- Raises a motor's power socket above the housing, so that its leads have room to bend.
- Datum: the housing's flat top, below the socket's axis. The flat is 47.6 wide between grooves and ends 24 to the rear.
- Socket: plate 34.9 square on a gasket 0.8 thick, body 25.4, solder cups reaching 10 below the plate. Its four M3 screws, 27 apart in a square, run down into the housing. Their holes lead inside, so each screw has an O-ring in its head.
- Leads: 2 mm thick, bent no tighter than 6.5 radius. Three make an S-bend into a slot 19 x 8, centred 14 to the rear. An earth screw and lug stand 4.4 high, 8.5 to one side.
- A 1 mm rubber gasket at the foot wants squeezing to 0.8.
- It must itself be earthed to the housing. Outside: coolant, IP65.
- Height at most 35; 5,000 a year.

The leads set the height. The cups take 10 mm and an S of two 6.5 mm bends takes 13, so the plate must stand 23 above the housing. A body of 21.5 mm plus 0.8 for each gasket gives 23.1.

It is a hollow box with 3 mm walls, pressure die-cast in A380. The inside is a cross 36.8 mm long and 18 wide, widened by a 29 mm circle. One arm reaches over the lead slot, and the metal left in the corners forms columns for the socket's screws. Those screws clamp socket, pedestal and housing together, so it needs none of its own.

Under each column a foot 7.5 mm across stands 0.8 mm proud. The feet are kept free of paint and rest on bare housing, which fixes the gasket's squeeze and earths the pedestal.

The body is 43 mm square and narrows to a 37 mm neck under the plate. A skirt 1.5 mm wide at the base broadens the face on the gasket.

The model, in FreeCAD:

```python
"""Pedestal. Z = 0 is its face on the gasket, 0.8 above the housing's top."""

import math

import FreeCAD as App
import Part
from FreeCAD import Vector

DRAFT = 1
CORE_DRAFT = 2.5
SQUEEZED_GASKET = 0.8
CLEAR = {3: 3.4, 4: 4.5, 8: 8.4}  # ISO 273 clearance holes
POWER_SHELL = (34.9, 27, 28.6, 26.6, 24, 25.4)
SOCKET_M = 3
SOCKET_PLAY = 0.5
PEDESTAL_W, PEDESTAL_CORNER, PEDESTAL_BODY_H, PEDESTAL_EDGE, PEDESTAL_H = 43, 6, 18, 2, 21.5
PEDESTAL_NECK_W, NECK_CORNER, SKIRT_W, SKIRT_H, SKIRT_R = 37, 6.5, 1.5, 1.2, 1.2
PEDESTAL_WALL, PEDESTAL_BAY, PEDESTAL_ROOM_D, PEDESTAL_CORE_D = 3, 18, 29, 5.5
PEDESTAL_FOOT_D = 7.5


def lean(depth, angle=CORE_DRAFT):
    """How far a drafted wall leans over that depth."""
    return depth * math.tan(math.radians(angle))


def screw_points(shell):
    return [(x * shell[1] / 2, y * shell[1] / 2) for x, y in ((1, 1), (-1, 1), (-1, -1), (1, -1))]


def quarter_wire(arcs, z, inset=0.0):
    """Closed wire from one quarter's arcs (x, y, radius, start, end), repeated four times and joined by lines.

    An arc that runs clockwise is a hollow one, so its radius grows with the inset.
    """
    curves = []
    for turn in (0, 90, 180, 270):
        c, s = math.cos(math.radians(turn)), math.sin(math.radians(turn))
        for x, y, radius, start, end in arcs:
            r = radius - inset if end > start else radius + inset
            points = []
            for angle in (start, (start + end) / 2, end):
                a = math.radians(angle + turn)
                points.append(Vector(x * c - y * s + r * math.cos(a), x * s + y * c + r * math.sin(a), z))
            curves.append(points)
    edges = []
    for i, points in enumerate(curves):
        edges.append(Part.Arc(*points).toShape())
        following = curves[(i + 1) % len(curves)][0]
        if points[2].distanceToPoint(following) > 1e-6:
            edges.append(Part.LineSegment(points[2], following).toShape())
    return Part.Wire(edges)


def drafted(arcs, height, angle, z=0.0):
    """Solid on that outline whose walls lean inwards."""
    bottom = quarter_wire(arcs, z)
    top = quarter_wire(arcs, z + height, lean(height, angle))
    return Part.makeLoft([bottom, top], True, True)


def pedestal_outline(grow=0.0):
    r = PEDESTAL_EDGE + 1
    far = PEDESTAL_W / 2 - r
    near = PEDESTAL_W / 2 - PEDESTAL_CORNER - r * math.tan(math.radians(22.5))
    return [(far, near, r + grow, 0, 45), (near, far, r + grow, 45, 90)]


def pedestal_room():
    """Room for the leads between the four screw columns."""
    inside = PEDESTAL_W - 2 * PEDESTAL_WALL - 0.2
    r = 1.5
    far, near = inside / 2 - r, PEDESTAL_BAY / 2 - r
    # hollow fillets where the bays meet the round middle
    v = PEDESTAL_BAY / 2 + r
    u = math.sqrt((PEDESTAL_ROOM_D / 2 + r) ** 2 - v ** 2)
    t = math.degrees(math.atan2(v, u))
    return [
        (far, near, r, 0, 90),
        (u, v, r, -90, t - 180),
        (0, 0, PEDESTAL_ROOM_D / 2, t, 90 - t),
        (v, u, r, -90 - t, -180),
        (near, far, r, 0, 90),
    ]


def pedestal_casting():
    neck = PEDESTAL_H - PEDESTAL_BODY_H
    roof = PEDESTAL_BODY_H - PEDESTAL_WALL
    hole = (POWER_SHELL[5] + SOCKET_PLAY) / 2

    part = drafted(pedestal_outline(), PEDESTAL_BODY_H, DRAFT)
    part = part.makeFillet(PEDESTAL_EDGE, [e for e in part.Edges if e.CenterOfMass.z > PEDESTAL_BODY_H - 0.01])

    part = part.fuse(drafted(pedestal_outline(SKIRT_W), SKIRT_H, CORE_DRAFT)).removeSplitter()
    ledge = [f for f in part.Faces if f.BoundBox.ZLength < 0.01 and abs(f.CenterOfMass.z - SKIRT_H) < 0.01][0]
    inner = [w for w in ledge.Wires if not w.isSame(ledge.OuterWire)][0]
    part = part.makeFillet(SKIRT_R, inner.Edges)

    centre = PEDESTAL_NECK_W / 2 - NECK_CORNER
    part = part.fuse(drafted([(centre, centre, NECK_CORNER, 0, 90)], neck, CORE_DRAFT, PEDESTAL_BODY_H))

    room = drafted(pedestal_room(), roof, CORE_DRAFT)
    room = room.makeFillet(0.6, [e for e in room.Edges if e.CenterOfMass.z > roof - 0.01])
    part = part.cut(room)

    feet, cores = [], []
    for x, y in screw_points(POWER_SHELL):  # four feet stand on the housing and so set the gasket's squeeze
        base = Vector(x, y, -SQUEEZED_GASKET)
        feet.append(Part.makeCone(PEDESTAL_FOOT_D / 2, PEDESTAL_FOOT_D / 2 + lean(SQUEEZED_GASKET), SQUEEZED_GASKET, base))
        cores.append(Part.makeCone(PEDESTAL_CORE_D / 2, PEDESTAL_CORE_D / 2 - lean(roof + SQUEEZED_GASKET), roof + SQUEEZED_GASKET, base))
    part = part.multiFuse(feet).removeSplitter()
    for core in cores:
        part = part.cut(core)

    return part.cut(Part.makeCone(hole + lean(PEDESTAL_H - roof), hole, PEDESTAL_H - roof, Vector(0, 0, roof)))


part = pedestal_casting()
for x, y in screw_points(POWER_SHELL):
    part = part.cut(Part.makeCylinder(CLEAR[SOCKET_M] / 2, PEDESTAL_H + 2, Vector(x, y, -1)))

result = part.removeSplitter()
Part.show(result)
```
